Inside the hollow forearm of a cleanroom robot arm, nine leads and air tubes run along the forearm's axis as a round bundle 20.2 mm across. Behind this point they form a loose coil that twists by ±200° as the forearm rolls; ahead of it they must lie still. The part anchors the bundle to a cast lug. The lug's flat face is square to the axis and looks forward. It is 22 mm wide, begins 16.1 mm from the axis and has two M3 threads, 12 mm apart, on a line 23.1 mm from the axis. The bundle is held by one cable tie, 4.6 mm wide and 1.1 mm thick, 14 mm ahead of the lug's face. Screws can only be driven from the front, and no edge may cut the leads. 300 are needed a year.

The leads run square to the lug's face, so the part is an angle: a foot on the lug and a leg along the bundle. It is laser cut from 1.5 mm DC01 steel and bent once, which needs no tool of its own at 300 a year. Tumbling takes the burrs off before zinc plating.

The leg's outer face lies 10.1 mm from the axis, so the bundle rests on it without being pushed aside. Two slots sit 10.65 mm either side of the middle, just where the tie comes down past a 20.2 mm bundle. Each is 2 mm wide for the 1.1 mm tie and 6 mm high for its 4.6 mm width. At 30 mm long, the angle leaves over 3 mm of metal outside each slot.

The leg is 23 mm high, so the leads are backed on both sides of the tie. The foot reaches 20 mm back and has two 3.4 mm holes, 13 mm behind the leg's face, open to a key from the front.

The part in CadQuery (millimetres):

```python
"""Forearm cable bracket. Its foot stands on the lug's face at z = 0, and z points forward; x = 0 is the leg's outer face, and the bundle's axis lies at x = 10.1, y = 0."""

import cadquery as cq

CLEAR = {3: 3.4, 4: 4.5, 5: 5.5, 6: 6.6, 8: 9, 10: 11, 12: 13.5}

TIE_T = 1.1
FOREARM_LAY = 20.2

t = 1.5
length = 30
foot = 20
leg = 23
tie = 14
screw = 3
screws = [(-13, -6), (-13, 6)]
along, width = (FOREARM_LAY + TIE_T) / 2, 2

part = (
    cq.Workplane("XZ")
    .polyline([(-foot, 0), (0, 0), (0, leg), (-t, leg), (-t, t), (-foot, t)])
    .close()
    .extrude(length / 2, both=True)
    .edges(cq.selectors.NearestToPointSelector((-t, 0, t)))
    .fillet(t)
    .edges(cq.selectors.NearestToPointSelector((0, 0, 0)))
    .fillet(2 * t)
)

holes = cq.Workplane("XY").pushPoints(screws).circle(CLEAR[screw] / 2).extrude(t)

slots = (
    cq.Workplane("YZ")
    .pushPoints([(along, tie), (-along, tie)])
    .rect(width, 6)
    .extrude(-t)
    .edges("|X")
    .fillet(0.5)
)

result = part.cut(holes).cut(slots)
```
